A fingerless glove on the patient's healthy hand reads its movements. The wrist is cut open along the little finger's side so that the hand slips in. Your part closes that opening and is worked by the other, weak hand, so it must be easy to find and pull.

Take as datum the line on the back of the glove where the surface starts to curve round the edge of the hand, with a radius of about 20 mm. The back's cloth gives at least 15 mm for sewing before that line, except in the last 8 mm toward the wrist: the glove's end runs 28° off square to the line there, and leaves less and less cloth, down to nothing. The opening is a wedge over bare skin. At the wrist it begins about 9 mm beyond the line, and some 20 mm nearer the fingers it has closed. The palm's cloth, a knit that hooks catch in, begins 23 mm above the level of the back. Along the arm there is 40 mm of room.

The closing force is only a few newtons. Opened several times a day; 10,000 a year.

Something a weak hand can work rules out buttons and zips, so this is a strip of hook tape, 1.5 mm thick and 36 mm wide. It is die-cut flat, about 69 mm long, and folded round the hand.

The first 12 mm is sewn to the back. The strip then follows the 20 mm curve through 90° and runs straight for 6 mm, the last 3 of them on the palm's cloth. From there it turns away by 55°, and the final 13.5 mm stands off as a grip with corners rounded to 13 mm. A finger can get under it without picking at an edge. The 55° turn has to be set with heat after cutting, as flat tape would spring straight again.

The price of that grip is a narrow hold of 3 × 36, about 110 mm². Pressing the end flat adds some 18 mm of tape on the palm. Whether the narrow hold is enough for daily use has to be tested on the real knit.

The die cuts 11 × 6 mm off the sewn end's corner at the wrist, on the model's -y side. Left square, that corner would overhang the slanted end of the glove by a triangle 10.5 mm long and 5.6 mm wide, with nothing to sew it to.

The hooks face the hand all along, and up to 25 mm of them would lie on bare skin across the opening. A soft facing, 34 mm long and as wide as the strip, covers them from the seam to the palm's cloth; the 3 mm of hold stays free. The facing is close-woven microfibre, which the hooks can't get through, and is sewn to the strip along its edges. It is only 0.3 mm thick, so that it hardly lifts the hooks next to it off the knit.

The model, in FreeCAD:

```python
"""Closing tab."""

import FreeCAD as App
import Part
from FreeCAD import Vector

MITT_TAB_SIZES = (36, 1.5, [(12, 20, 90), (6, 4, -55), (13.5, 0, 0)], 13)
CORNER_L, CORNER_W = 11, 6  # cut off the sewn end at the wrist, where the glove's end runs aslant
FACING_T, FACING_END = 0.3, 3  # the soft facing over the hooks, and how far it runs on past the curve, to the palm's cloth


def cross_section(x, width, low, high):
    """A rectangle across the strap at x, from low to high in z."""
    corners = [
        Vector(x, -width / 2, low),
        Vector(x, width / 2, low),
        Vector(x, width / 2, high),
        Vector(x, -width / 2, high),
    ]
    return Part.Face(Part.makePolygon(corners + corners[:1]))


def strap_legs(thickness, legs):
    """The frame at the start of each leg of a strap: x along it, and its hooks face +z."""
    places = [App.Placement(Vector(-legs[0][0], 0, 0), App.Rotation())]
    for length, radius, angle in legs[:-1]:
        centre = radius if angle > 0 else -radius - thickness
        turn = App.Placement(Vector(length, 0, centre), App.Rotation(Vector(0, 1, 0), -angle))
        places.append(places[-1] * turn * App.Placement(Vector(0, 0, -centre), App.Rotation()))
    return places


def hook_strap(width, thickness, legs, end_radius):
    """It is sewn on by its first leg."""
    parts = []
    for place, (length, radius, angle) in zip(strap_legs(thickness, legs), legs):
        leg = Part.makeBox(length, width, thickness, Vector(0, -width / 2, -thickness))
        if not angle:
            corners = [e for e in leg.Edges
                       if e.BoundBox.XMin > length - 0.01 and e.BoundBox.ZLength > thickness / 2]
            leg = leg.makeFillet(end_radius, corners)
        parts.append(leg.transformed(place.toMatrix()))
        if angle:
            centre = radius if angle > 0 else -radius - thickness
            axis = Vector(0, -1 if angle > 0 else 1, 0)
            bend = cross_section(length, width, -thickness, 0).revolve(Vector(length, 0, centre), axis, abs(angle))
            parts.append(bend.transformed(place.toMatrix()))
    return parts[0].multiFuse(parts[1:]).removeSplitter()


def make_closing_tab():
    """The strap without its corner at the wrist, and with its facing, which is a separate cloth sewn on."""
    width, thickness, legs, _ = MITT_TAB_SIZES
    seam, radius, angle = legs[0]
    tab = hook_strap(*MITT_TAB_SIZES)

    corner = Part.Face(Part.makePolygon([
        Vector(-seam, -width / 2, 0),
        Vector(CORNER_L - seam, -width / 2, 0),
        Vector(-seam, CORNER_W - width / 2, 0),
        Vector(-seam, -width / 2, 0),
    ]))
    tab = tab.cut(corner.extrude(Vector(0, 0, -thickness)))

    # the facing, round the curve and on to the palm's cloth
    facing = cross_section(0, width, 0, FACING_T).revolve(Vector(0, 0, radius), Vector(0, -1, 0), angle)
    facing_end = Part.makeBox(FACING_T, width, FACING_END, Vector(radius - FACING_T, -width / 2, radius))
    return tab.multiFuse([facing, facing_end]).removeSplitter()


result = make_closing_tab()
Part.show(result)
```
